A leaning square tube carries a robot's screen. This part hides the tube's lower front and holds two obstacle sensors. Datum: the tube's axis at the mast's foot; z up the tube, y rearward.
- Tube: 34.9 square. M4 screws come through it from behind at z = 72 and 250 and must clamp metal to metal.
- A rear cover meets it at y = 0, the next front cover at z = 268. Outline there: 31 to each side, 34 ahead. At the foot: 47 and 50. The base's top, just under the cover, is level and passes through the datum; the tube leans 3° rearward from upright.
- Grey strips, 1.4 thick and 0.2 proud, lap both side seams: 16 wide at the foot, 13 at the top.
- Sensors face ahead and 11.5° up from square to the tube.
- Sonar, centred at (0, −67.8, 110.5): two 15.5 mm eyes 25 apart up the face; board 12.5 behind it, screws at (8, 21), (−8, −21) from its centre, counted to the robot's right and up the face.
- Range finder at (0, −56.8, 164.4): window 15.4 x 24.4, arched above; board 8 behind, screws ±18 up the face.
- Knocks, disinfectant; 40 yearly.

Forty a year don't repay a mould, and the sensor bulge would need slides in one. Sintered PA12 makes wall, bulge and sensor posts together; paint closes its pores for wiping.

The wall is 2.5 mm and tapers with the outlines at both ends. The bulge grows out of it with an 8 mm blend, which leaves no corner for dirt. Its flat face is set at the sensors' angle, so both boards sit parallel to it on posts of 5.5 and 6 mm. These have 1.7 mm pilots for tapping screws.

At each M4 screw a 12 mm boss reaches back to the tube. Its flanged brass insert lies flush with the boss's end, so the screw pulls brass against the tube and the nylon can't creep. A saddle, 14 mm high, grips the tube's sides with 0.3 mm of play and stops the cover from twisting.

The side edges end 0.3 mm short of y = 0. Grooves 1.5 mm deep let the strips lap the seam without being bonded here.

The model, in CadQuery:

```python
"""Pod cover."""

import math
import cadquery as cq

PILOT = 1.7  # for 2.2 mm tapping screws in nylon
FLANGED = {3: (4, 6.4, 0.8, 5.6), 4: (5.6, 8, 1, 7)}  # flanged inserts: body, flange, its thickness, length
SIDES = (1, -1)  # left, right
SEAM = 0.2
TRIM_DEPTH = 1.2
LAP = 0.3
LEAN = 3
LEAN_SLOPE = math.tan(math.radians(LEAN))
MAST_ROWS = [
    (-6, 47.5, -50.5, 51.5, 0, 2.2, 2.2),
    (72, 40, -43, 43, 0, 2.2, 2.2),
    (172, 34.5, -37, 37, 0, 2.2, 2.2),
    (256, 31.5, -34, 35, 0, 2.2, 2.2),
    (340, 30, -32, 35, 0, 2.2, 2.2),
    (420, 29, -30, 35, 0, 2.25, 2.25),
    (525, 28, -28.5, 35, 0, 2.3, 2.3),
    (630, 27.5, -28, 35, 0, 2.3, 2.3),
    (720, 27, -28, 33, 0, 2.35, 2.35),
    (850, 26.5, -28, 28, 0, 2.4, 2.4),
]
COVER_WALL = 2.5
COVER_SPLIT = 268  # the covers are sintered in two lengths
LOWER_BOLTS = (72, 250)
COVER_BOSS = 12
STRIP_TOP, STRIP_W = 802, (16, 7.5)
TUBE = 34.925
POD_AT, POD_TILT = (0, -63, 134), 11.5
POD_ROWS = [(0, 15, -84, 78, 3.4), (1, 17.3, -87, 82, 3.4), (4, 19.3, -90, 88, 3.4), (11, 21.5, -92, 100, 3.4),
            (22, 24, -94, 110, 3.3), (36, 28, -98, 114, 3.2), (56, 30, -106, 116, 3.1)]
SONAR_AT, SONAR_PITCH, SONAR_D, SONAR_SEAT, SONAR_SCREWS = -24, 25, 16, 12.5, [(8, 21), (-8, -21)]
RANGER_AT, RANGER_WINDOW, RANGER_SEAT, RANGER_SCREW = 31, (16, 25), 8, 18
POD_BLEND = 8


def row_at(rows, z):
    """A row between the given ones, on curves that never overshoot them."""
    rates = [[(v - u) / (b[0] - a[0]) for u, v in zip(a, b)] for a, b in zip(rows, rows[1:])]
    slopes = [rates[0], *([2 * p * q / (p + q) if p * q > 0 else 0 for p, q in zip(a, b)] for a, b in zip(rates, rates[1:])), rates[-1]]
    k = min(max(sum(r[0] <= z for r in rows) - 1, 0), len(rows) - 2)
    h = rows[k + 1][0] - rows[k][0]
    t = (z - rows[k][0]) / h
    return [(1 + 2 * t) * (1 - t) ** 2 * a + t * (1 - t) ** 2 * h * p + t * t * (3 - 2 * t) * b + t * t * (t - 1) * h * q
            for a, b, p, q in zip(rows[k], rows[k + 1], slopes[k], slopes[k + 1])]


def section(z, half, front, rear, widest, n_front, n_rear, spans=20):
    """A closed outline of two superellipses, as a left and a right spline."""
    fine = []
    for k in range(-200, 201):
        c, s = math.cos(k * math.pi / 400), abs(math.sin(k * math.pi / 400))
        end, n = (front, n_front) if k < 0 else (rear, n_rear)
        r = (abs(c) ** n + s ** n) ** (-1 / n)
        fine.append(cq.Vector(half * c * r, widest + (end - widest) * s * r, z))
    run = [0]
    for a, b in zip(fine, fine[1:]):
        run.append(run[-1] + (b - a).Length)
    step = run[-1] / spans
    left = [cq.Vector(0, front, z)]
    for k in range(1, spans):
        s = step * k
        i = sum(r <= s for r in run) - 1
        left.append(fine[i] + (fine[i + 1] - fine[i]) * ((s - run[i]) / (run[i + 1] - run[i])))
    left.append(cq.Vector(0, rear, z))
    right = [cq.Vector(-p.x, p.y, p.z) for p in reversed(left)]
    return cq.Wire.assembleEdges([
        cq.Edge.makeSpline(points, tangents=[cq.Vector(way * step, 0, 0), cq.Vector(-way * step, 0, 0)],
                           parameters=list(range(spans + 1)), scale=False)
        for points, way in ((left, 1), (right, -1))
    ])


def lofted(rows, wall, heights):
    """The solid through the rows, set in by wall."""
    wires = []
    for z in heights:
        row, low, high = (row_at(rows, z + step) for step in (0, -1, 1))
        for i, way in ((1, -1), (2, 1), (3, -1)):
            row[i] += way * wall * math.hypot(1, (high[i] - low[i]) / 2)
        wires.append(section(*row))
    return cq.Solid.makeLoft(wires)


def steps(start, end, count):
    return [start + (end - start) * k / count for k in range(count + 1)]


def mast_skin(wall, start, end):
    return lofted(MAST_ROWS, wall, steps(start, end, 7))


def blister(rows, wall, plane):
    """A pod that grows out of the mast: the plane lies on its face and looks inward."""
    full = [(d, half, low, high, (low + high) / 2, n, n) for d, half, low, high, n in rows]
    if wall:
        full = [row_at(full, d) for d in (wall, *(r[0] for r in rows[3:]))]
        full = [(d, half - wall, low + wall, high - wall * (1 if k == 0 else 2), mid, n, m) for k, (d, half, low, high, mid, n, m) in enumerate(full)]
    depth = full[-1][0] - full[0][0]
    return lofted(full, 0, [full[0][0] + depth * t ** 1.7 for t in steps(0, 1, 9)]).moved(cq.Location(plane))


POD_NORMAL = (0, math.cos(math.radians(POD_TILT)), -math.sin(math.radians(POD_TILT)))
POD = cq.Plane(POD_AT, (-1, 0, 0), POD_NORMAL)


def strip(start, end, under, over, play):
    """The band along the mast's side: from under its skin to over it."""
    heights = steps(-6, STRIP_TOP + 10, 16)
    half = lambda z: (STRIP_W[0] + (STRIP_W[1] - STRIP_W[0]) * z / STRIP_TOP) / 2 + play
    inner, outer = ([(row_at(MAST_ROWS, z)[1] + step, z) for z in heights] for step in (-under, over))
    band = (
        cq.Workplane("XZ")
        .spline(inner)
        .lineTo(*outer[-1])
        .spline(outer[-2::-1], includeCurrent=True)
        .close()
        .extrude(STRIP_W[0], both=True)
    )
    side = (
        cq.Workplane("YZ")
        .polyline([(-half(start), start), (half(start), start), (half(end), end), (-half(end), end)])
        .close()
        .extrude(60)
    )
    return band.intersect(side)


def is_blend(edge):
    """Whether an edge is where the pod meets the mast."""
    c = edge.Center()
    return edge.BoundingBox().xlen > 1 and 0 < c.z < COVER_SPLIT and POD.toLocalCoords(c).z > 1


FRONT_SONAR, RANGER = (cq.Plane(POD.toWorldCoords((0, y, 0)), (-1, 0, 0), POD_NORMAL) for y in (SONAR_AT, RANGER_AT))
RANGER_SCREWS = [(0, side * RANGER_SCREW) for side in SIDES]

start, end = -5, COVER_SPLIT + 4
near, far, face = -LAP, -95, -TUBE / 2
bolts = cq.Workplane("XZ", origin=(0, face, 0)).pushPoints([(0, z) for z in LOWER_BOLTS])

# the room inside, less the seats and bosses that stand in it
room = (
    cq.Workplane(obj=mast_skin(COVER_WALL, start - 1, end + 1))
    .union(cq.Workplane(obj=blister(POD_ROWS, COVER_WALL, POD)))
    .cut(cq.Workplane(FRONT_SONAR).pushPoints(SONAR_SCREWS).circle(5.5 / 2).extrude(SONAR_SEAT))
    .cut(cq.Workplane(RANGER).pushPoints(RANGER_SCREWS).circle(6 / 2).extrude(RANGER_SEAT))
    .cut(bolts.circle(COVER_BOSS / 2).extrude(70))
)
saddle = [
    (face - 3, -11), (face - 3, face - 3), (-face + 3, face - 3), (-face + 3, -11),
    (-face + 0.3, -11), (-face + 0.3, face), (face - 0.3, face), (face - 0.3, -11),
]
for z in LOWER_BOLTS:
    room = room.cut(cq.Workplane("XY", origin=(0, 0, z - 7)).polyline(saddle).close().extrude(14))

# the mast with its pod: the left half, blended, then mirrored
part = (
    cq.Workplane(obj=mast_skin(0, start, end))
    .union(cq.Workplane(obj=blister(POD_ROWS, 0, POD)))
    .intersect(cq.Workplane("YZ").rect(400, 700).extrude(60))
    .edges()
    .filter(is_blend)
    .fillet(POD_BLEND)
    .mirror("YZ", union=True)
)

# the front half of the cover
extent = (
    cq.Workplane("YZ")
    .polyline([
        (near, SEAM + near * LEAN_SLOPE),
        (far, SEAM + far * LEAN_SLOPE),
        (far, COVER_SPLIT - SEAM),
        (near, COVER_SPLIT - SEAM),
    ])
    .close()
    .extrude(60, both=True)
)
groove = strip(start, end, TRIM_DEPTH + LAP, 3, SEAM)
part = part.intersect(extent).cut(room).cut(groove).cut(groove.rotate((0, 0, 0), (0, 0, 1), 180))

# The flange of the insert lies flush.
body, flange, thick, length = FLANGED[4]
for d, depth in ((body, length + 1.5), (flange + 0.2, thick)):
    part = part.cut(bolts.circle(d / 2).extrude(depth))

# sonar
part = part.cut(
    cq.Workplane(FRONT_SONAR)
    .workplane(offset=-1)
    .pushPoints([(0, side * SONAR_PITCH / 2) for side in SIDES])
    .circle(SONAR_D / 2)
    .extrude(6)
).cut(
    cq.Workplane(FRONT_SONAR)
    .workplane(offset=SONAR_SEAT)
    .pushPoints(SONAR_SCREWS)
    .circle(PILOT / 2)
    .extrude(-7)
)

# ranger window: Arched above, square below.
window = (
    cq.Sketch()
    .rect(*RANGER_WINDOW)
    .vertices(">Y")
    .fillet(RANGER_WINDOW[0] / 2 - 0.5)
    .reset()
    .vertices("<Y")
    .fillet(2)
    .reset()
)
part = part.cut(
    cq.Workplane(RANGER).workplane(offset=-1).placeSketch(window).extrude(6)
).cut(
    cq.Workplane(RANGER)
    .workplane(offset=RANGER_SEAT)
    .pushPoints(RANGER_SCREWS)
    .circle(PILOT / 2)
    .extrude(-6)
)

result = part
```
